This cover closes the gear case in a robot vacuum cleaner's right wheel arm, carries the outer ends of its shafts and passes the robot's weight to the axle. From the axle, with the arm down, three 2 mm gear pins stand 10.1, 24.1 and 38.4 mm ahead and 14.4, 24.3 and 22.3 mm up, the motor 47.9 ahead and 27.3 up in a round room of 12.4 mm radius, a 3 mm pivot pin 64 ahead and 18 up, and 2.2 mm screws at (−10.5, 15.5), (32.5, 10) and (46, 41). Outward from the case's rim the gears end at 3.9 mm, the pins at 5.7 and the axle's 6 mm journal at 8.1; a stop presses with up to 115 N, 16 mm above the axle, from 6 mm outward, and the journal, as the wheel overhangs the case's inner bush, presses the same way with 55 N. It works in floor dust, and 500,000 are needed a year.

Bearing, lid and load path meet here, so I want one stiff moulding: PC-ABS, drawn along the axle and parted at its flange.

A 1.6 mm flange follows the case's rim. Over the gears it rises in lobes that leave them 0.2 mm of end play. Round the axle it rises further, to a drum of 16 mm radius that ends 8.4 mm out, so that the stop lands on it directly above the journal. Both press the cover the same way, so up to 115 + 55 = 170 N crosses the flange to the case and its bush. Only the three screws' friction holds that, and they don't share it evenly: with the arm swung up 27° to its stop, the load passes 2 mm from the rear screw and 30 mm behind the middle of the three. The rear one, 33 mm behind that middle, takes 170/3 + 170 × 30 × 33/2290 = 130 N, where 2290 mm² is the sum of the screws' squared distances from it. At a friction of 0.2 that needs 130/0.2 = 650 N of grip, and a 2.2 mm screw in PC-ABS gives a few hundred newtons at first and less once the plastic has relaxed. So the cover slips, and the gear pins take the load first, as they have only 0.025 mm of play all round against the spigot's 0.1 mm.

As drawn, then, the cover fails to keep the weight off the gear pins. It needs a lip, 1.6 mm thick and 2 mm deep, that reaches over the outside of the case's rim round the rear screw's ear with at most 0.05 mm of play, and 2.2 mm holes for the gear pins, so that the lip bears before they do. On the ear's 6.4 mm of width it bears with 170/(6.4 × 2) = 13 MPa, which PC-ABS stands; the lip is still to be proved under the full 170 N.

The journal runs in a 6.1 mm hole and bears on 3.5 mm of its length, past the chamfer: 55/(6 × 3.5) = 2.6 MPa, easy for a greased plain bearing. The gear pins enter 2.05 mm holes and the pivot pin a 3.2 mm one.

Three thin pins are awkward to find at once. A curved spigot, 2.4 mm deep with 0.1 mm of play in the motor's room, and the journal guide the cover first, and the holes for journal and gear pins have 0.5 mm chamfers.

The model, in build123d:

```python
"""Right arm cover, in the robot's frame: y runs forward and z down, with the axle at y = 0, z = 87.
It is built as the left one, outward along +x from the case's rim at x = 132.6, and then mirrored to -x."""

import math
from build123d import *

THIN = 1.6
DRAFT = 0.6
FULL_DRAFT = 1.5
SMALL_CLEAR = 2.5
RUNNING = 0.2
LEAD_IN = 0.5
AXLE = (0, 87)
ARM_PIVOT = (64, 69)
ARM_SEAM_X = 132.6
ARM_OUT_X = 138.3
DRUM_X = 141
WHEEL_TRAIN = [(0.5, 11, 32), (0.6, 13, 35), (0.7, 12, 37), (0.8, 12, 32)]
WHEEL_TRAIN_WAYS = (-28, 8, -35, -55)
JOURNAL_D = 6
ARM_SCREWS = [(-10.5, 71.5), (32.5, 77), (46, 46)]
LOBE_R = (14, 11, 13.5, 16, 16)


def polar(r, angle, about=(0, 0)):
    return about[0] + r * math.cos(math.radians(angle)), about[1] + r * math.sin(math.radians(angle))


def heading(a, b):
    return math.degrees(math.atan2(b[1] - a[1], b[0] - a[0]))


def sheet_of(edges):
    face = Face(Wire(edges))
    return Sketch([face if face.normal_at().Z > 0 else -face])


def disc(d, *centres):
    return Sketch([Face(Wire.make_circle(d / 2, Plane((*c, 0)))) for c in centres or [(0, 0)]])


def link(a, ra, b, rb):
    """Two circles and their outer tangents."""
    way, spread = heading(a, b), math.degrees(math.acos((ra - rb) / math.dist(a, b)))
    near = [polar(ra, way + t, a) for t in (spread, 180, -spread)]
    far = [polar(rb, way + t, b) for t in (-spread, 0, spread)]
    return sheet_of([Edge.make_three_point_arc(*near), Edge.make_line(near[2], far[0]), Edge.make_three_point_arc(*far), Edge.make_line(far[2], near[0])])


def sector(r0, r1, a0, a1, about=(0, 0)):
    outer, inner = ([polar(r, a, about) for a in (a0, (a0 + a1) / 2, a1)] for r in (r1, r0))
    return sheet_of([Edge.make_three_point_arc(*outer), Edge.make_line(outer[2], inner[2]), Edge.make_three_point_arc(*inner[::-1]), Edge.make_line(inner[0], outer[0])])


def union(sketches):
    first, *rest = sketches
    return first + rest if rest else first


def centre_distance(module, a, b):
    return module * (a + b) / 2


AXES = {"Z": (Plane.XY, Vector(0, 0, 1)), "X": (Plane.YZ, Vector(1, 0, 0)), "Y": (Plane.XZ, Vector(0, 1, 0))}


def prism(sketch, start, end, axis="Z", draft=DRAFT):
    """The sketch extruded: true at start, and narrowing by the draft toward end."""
    plane, way = AXES[axis]
    solids = []
    for face in sketch.faces():
        solid = Solid.extrude(Pos(way * start) * plane.location * face, way * (end - start))
        if draft:
            flanks = [f for f in solid.faces() if abs(f.normal_at().dot(way)) < 0.5]
            solid = solid.draft(flanks, Plane(way * start, z_dir=way * (end - start)), draft)
        solids.append(solid)
    return Part(solids)


def pad(sketch, start, end, axis="Z", draft=DRAFT):
    add(prism(sketch, start, end, axis, draft).solids())


def pocket(sketch, mouth, floor, axis="Z", draft=DRAFT):
    cut(prism(sketch, mouth, floor, axis, draft))


def pierce(sketch, start, end, axis="Z"):
    pocket(sketch, start, end, axis, 0)


def cut(*shapes):
    add([s for shape in shapes for s in shape.solids()], mode=Mode.SUBTRACT)


def lead_ins(d, centres, mouth, way, axis="Z"):
    """Chamfers at the mouths of bores that run that way."""
    pocket(disc(d + 2 * LEAD_IN, *centres), mouth, mouth + way * (LEAD_IN + 0.1), axis, 45)


WHEEL_CENTRES = [AXLE]  # motor, three compound gears, axle
for stage, way in reversed(list(zip(WHEEL_TRAIN, WHEEL_TRAIN_WAYS))):
    WHEEL_CENTRES.insert(0, polar(centre_distance(*stage), way, WHEEL_CENTRES[0]))
WHEEL_MOTOR = WHEEL_CENTRES[0]


def lobes(inset=0, motor_r=LOBE_R[0]):
    return union([disc(2 * (r - inset), c) for r, c in zip((motor_r, *LOBE_R[1:]), WHEEL_CENTRES)])


def arm_plan():
    return union([lobes(), link(ARM_SCREWS[0], 3.2, AXLE, 13), disc(6.4, ARM_SCREWS[2]), link(ARM_SCREWS[1], 2.4, WHEEL_CENTRES[1], 6), link(WHEEL_MOTOR, 7, ARM_PIVOT, 3.8)])


def make_arm_cover():
    flange = ARM_SEAM_X + THIN
    with BuildPart() as part:
        pad(arm_plan(), ARM_SEAM_X, flange, "X", FULL_DRAFT)
        pad(lobes(0.1, 5.6), flange, ARM_OUT_X, "X", FULL_DRAFT)
        pad(disc(2 * LOBE_R[4] - 0.14, AXLE), flange, DRUM_X, "X", FULL_DRAFT)
        pocket(lobes(THIN, 5.6), ARM_SEAM_X, ARM_OUT_X - THIN, "X")
        pocket(disc(2 * LOBE_R[4] - 4, AXLE) - disc(JOURNAL_D + 4, AXLE) - disc(7, WHEEL_CENTRES[3]), ARM_OUT_X - THIN, DRUM_X - THIN, "X", FULL_DRAFT)
        pocket(disc(JOURNAL_D + 0.1, AXLE), ARM_OUT_X - THIN, DRUM_X, "X")
        pierce(disc(2.05, *WHEEL_CENTRES[1:4]) + disc(SMALL_CLEAR, *ARM_SCREWS) + disc(3 + RUNNING, ARM_PIVOT), ARM_SEAM_X, DRUM_X, "X")
        # The journal and a spigot in the motor's lobe guide the cover before the pins enter it
        lead_ins(JOURNAL_D + 0.1, [AXLE], ARM_OUT_X - THIN, 1, "X")
        lead_ins(2.05, WHEEL_CENTRES[1:4], ARM_OUT_X - THIN, 1, "X")
        room = LOBE_R[0] - THIN - 0.1
        pad(sector(room - THIN, room, -80, 95, WHEEL_MOTOR), ARM_SEAM_X, ARM_SEAM_X - 2.4, "X", 8)
    return part.part


piece = make_arm_cover()

with BuildPart() as part:
    add(piece.mirror(Plane.YZ))

result = part.part
```
